Task: a cover for the motor electronics on a quadcopter's arm. Four per craft, 4,000 a year.

Take x from the cover's inner end and z from the arm's top. An aluminium plate, 50.7 x 22.4 x 1 mm, lies with its underside at z = 0.5, and carries the cover. Above it a board of 50.7 x 22 mm runs from x = 1.3 to 52. Its top is at z = 3.2, and its parts need 3.5 mm more.

Three leads enter at the inner end at z = 4.45: up to 2.4 mm thick at y = ±8.5, and 1.5 mm at y = 0. Three round sockets, 5.1 mm across, leave the outer end from x = 52.5, at y = −7.5, 0 and 7.5 and the same height. Pupils pull plugs out of them, and the board's joints must not take that pull.

The board carries 12 A, so a fault must not set the cover alight. The propeller passes about 25 mm above the arm.

Heat and a possible short decide the material: flame-retardant PC-ABS. At 4,000 a year a mould pays.

The cover is an open box, 57 x 25 mm, with its rim at z = 0.5 and its top at z = 8. Walls of 1.1 mm leave 22.8 mm inside at the rim, so the 22.4 mm plate enters with 0.2 mm a side for the bond. The ceiling at z = 6.9 gives the board's parts 3.7 mm.

A 1.2 mm rib just beyond x = 52 stops the board. The rib and the end wall have three saddles, 5.3 mm wide and open at the rim. The sockets lie in them and are glued there, so a plug's pull goes into the cover.

Because the saddles open downward, the mould forms them without a slide. Only the three lead holes, 3, 2.2 and 3 mm, need one. The walls have 1 degree of draft.

The model, in build123d:

```python
"""Speed controller cover."""

import math
from build123d import *

DRAFT = 0.75
ESC_L = 57
ESC_W = 25
ESC_H = 8
ESC_WALL = 1.1
ESC_RIB = 1.2
TAPE_T = 0.5
ESC_BOARD_X = 1.3
ESC_BOARD_L = 50.7
ESC_BOARD_END = ESC_BOARD_X + ESC_BOARD_L
LEAD_Z, POWER_LEAD_Y = 4.45, 8.5
BULLET_PITCH = 7.5
BULLET_D = 5.1


def drafted(sketch, plane, depth, angle=DRAFT):
    """The sketch on that plane, drawn along the plane's normal (against it if depth is negative), narrowing on its way."""
    way = plane.z_dir * math.copysign(1, depth)
    prisms = [Solid.extrude(plane * face, way * abs(depth)) for face in sketch.faces()]
    return [prism.draft([f for f in prism.faces() if abs(f.normal_at().dot(way)) < 0.5], Plane(plane.origin, z_dir=way), angle) for prism in prisms]


def level(z):
    return Plane.XY.offset(z)


def slab(width, length, radius, z0, z1, angle=1, at=(0, 0)):
    """A rounded rectangle at z0, narrowing toward z1."""
    with BuildSketch(mode=Mode.PRIVATE) as plan:
        with Locations(at):
            RectangleRounded(width, length, radius)
    return drafted(plan.sketch, level(z0), z1 - z0, angle)[0]


BULLET_YS = (-BULLET_PITCH, 0, BULLET_PITCH)
ESC_LEADS = ((POWER_LEAD_Y, 3), (0, 2.2), (-POWER_LEAD_Y, 3))  # y and diameter of the holes for plus, signal and minus


def esc_lead_pins(reach=1):
    return [Solid.make_cylinder(d / 2, reach + ESC_WALL + 0.3, Plane((-reach, y, LEAD_Z), z_dir=(1, 0, 0))) for y, d in ESC_LEADS]


def esc_room():
    """The cover's inside. A rib behind the end wall stops the board; both have saddles in which the bullet sockets are glued."""
    with BuildPart(mode=Mode.PRIVATE) as room:
        add(slab(ESC_L - 2 * ESC_WALL, ESC_W - 2 * ESC_WALL, 0.6, TAPE_T, ESC_H - ESC_WALL, 1, (ESC_L / 2, 0)))
        add(slab(ESC_RIB, ESC_W, 0.2, ESC_H - ESC_WALL, TAPE_T, DRAFT, (ESC_BOARD_END + ESC_RIB / 2 + 0.1, 0)), mode=Mode.SUBTRACT)
        with BuildSketch(Plane.YZ.offset(ESC_BOARD_END)):
            r = BULLET_D / 2 + 0.1
            for y in BULLET_YS:
                with BuildLine():
                    Polyline((y - r, LEAD_Z), (y - r - 0.25, TAPE_T), (y + r + 0.25, TAPE_T), (y + r, LEAD_Z))
                    ThreePointArc((y + r, LEAD_Z), (y, LEAD_Z + r), (y - r, LEAD_Z))
                make_face()
        extrude(amount=ESC_L - ESC_BOARD_END + 2)
    return room.part


def esc_skin():
    with BuildPart(mode=Mode.PRIVATE) as skin:
        add(slab(ESC_L, ESC_W, 1.5, TAPE_T, ESC_H, 1, (ESC_L / 2, 0)))
        fillet(skin.faces().sort_by(Axis.Z)[-1].edges(), 0.8)
    return skin.part


with BuildPart() as cover:
    add(esc_skin())
    add([esc_room(), *esc_lead_pins()], mode=Mode.SUBTRACT)

result = cover.part
```
